The turning top of a rotary stage, to which users screw fixtures. Heights are from its seat on the spindle.

- Spindle: 156 mm flange with a recess 100 mm wide and 2.2 mm deep, and four M4 threads on a 140 mm circle at 60, 120, 240 and 300°. The 90 mm bore stays clear.
- Fixtures up to 170 mm: at least 30 M6 screws on a 25 mm grid or its half pitch, 8 mm deep, and four M4 on a 120 mm circle. Nothing may stand above the face.
- Scale ring: bore 191.2 mm, 12 mm high, with a recess 195.4 mm wide and 2 mm high in its foot. It must rest on the table and turn for zeroing.
- A 4 x 2 mm magnet, flush underneath, at radius 88 mm.
- The fixed base is 0.5 mm below the seat; greased gears lie inside it.
- Load 540 N and 20 N m. 400 a year.

Fixture screws decide the thickness. An M6 hole with 9 mm of thread, 2 mm for the tap's lead and a 0.9 mm drill point is 11.9 mm deep. A 13 mm plate keeps it blind, so chips and long screws stay out of the gears.

The plate is turned from 6061-T6 tube, drilled and tapped, then anodised. A 99.96 mm spigot, 2 mm long, centres it on the spindle. Four counterbores 5 mm deep put the M4 cap heads 1 mm under the face.

Thirty-six M6 holes sit on 12.5 mm steps, placed to miss the bore and the counterbores. Four M4 holes, 8 mm deep, are on the 120 mm circle.

The face is 191 mm across. Below it a ledge 195 mm wide and 2 mm high carries the scale ring, whose top then ends 1 mm under the face. The magnet gets a 4.1 mm pocket for glue.

The part in CadQuery (millimetres):

```python
"""Table."""

from math import cos, radians, sin, tan
import cadquery as cq

PITCH = {2: 0.4, 3: 0.5, 4: 0.7, 6: 1.0}
CLEAR = {2: 2.4, 3: 3.4, 4: 4.5, 6: 6.6}
CBORE = {3: 6, 4: 8, 6: 11}
POINT = 140  # carbide drills
EDGE = 0.5
SLIP = 0.04  # play of spigots, on the diameter
BORE = 90
TABLE_D = 191
TABLE_H = 13
LEDGE_D, LEDGE_H, SPIGOT_D, SPIGOT_H = 195, 2, 100, 2
GRID, SMALL_PCD = 12.5, 120  # 36 x M6 and 4 x M4 for fixtures
FIXTURE_TAP, SMALL_TAP = 9, 8
QUADRANT = [(2, 4), (3, 4), (4, 4), (3, 3), (4, 3), (4, 2), (6, -2), (6, 0), (6, 2)]
BOLT_PCD, BOLT_ANGLES, BOLT_SINK = 140, (60, 120, 240, 300), 5
MAGNET_R = 88
MAGNET_H = 2
MAGNET_HOLE = 4.1


def polar(r, angle):
    return r * cos(radians(angle)), r * sin(radians(angle))


def circle_of(pcd, count, start=0):
    return [polar(pcd / 2, start + 360 * k / count) for k in range(count)]


FIXTURE_HOLES = [(GRID * x, GRID * y) for i, j in QUADRANT for x, y in ((i, j), (-j, i), (-i, -j), (j, -i))]
TABLE_BOLTS = [polar(BOLT_PCD / 2, a) for a in BOLT_ANGLES]
SMALL_HOLES = circle_of(SMALL_PCD, 4)


def turned(profile):
    """A solid of revolution about z, from (diameter, z) corners."""
    return (
        cq.Workplane("XZ")
        .polyline([(d / 2, z) for d, z in profile])
        .close()
        .revolve(360, (0, 0), (0, 1))
    )


def pilot_depth(m, depth):
    return depth + 2 * PITCH[m]


def tapped(m, depth):
    """A blind tapped hole with its pilot, below z = 0."""
    d = m - PITCH[m]
    bottom = -pilot_depth(m, depth)
    tip = bottom - d / 2 / tan(radians(POINT / 2))
    return turned([(0, 0), (m, 0), (m, -depth), (d, -depth), (d, bottom), (0, tip)])


TABLE_SPIGOT = [(SPIGOT_D - SLIP - 2 * EDGE, -SPIGOT_H), (SPIGOT_D - SLIP, EDGE - SPIGOT_H), (SPIGOT_D - SLIP, 0)]
TABLE_RIM = [(LEDGE_D, 0), (LEDGE_D, LEDGE_H), (TABLE_D, LEDGE_H), (TABLE_D, TABLE_H - EDGE), (TABLE_D - 2 * EDGE, TABLE_H)]
TABLE_MOUTH = [(BORE + 2 * EDGE, TABLE_H), (BORE, TABLE_H - EDGE), (BORE, -SPIGOT_H)]

top = cq.Workplane("XY", origin=(0, 0, TABLE_H))
fixture_tap = tapped(6, FIXTURE_TAP).val()
small_tap = tapped(4, SMALL_TAP).val()

table = (
    turned([*TABLE_SPIGOT, *TABLE_RIM, *TABLE_MOUTH])
    .cut(top.pushPoints(FIXTURE_HOLES).eachpoint(lambda loc: fixture_tap.moved(loc), True))
    .cut(top.pushPoints(SMALL_HOLES).eachpoint(lambda loc: small_tap.moved(loc), True))
    .copyWorkplane(top)
    .pushPoints(TABLE_BOLTS)
    .cboreHole(CLEAR[4], CBORE[4], BOLT_SINK)
    .cut(cq.Workplane("XY").center(MAGNET_R, 0).circle(MAGNET_HOLE / 2).extrude(MAGNET_H))
)

result = table
```
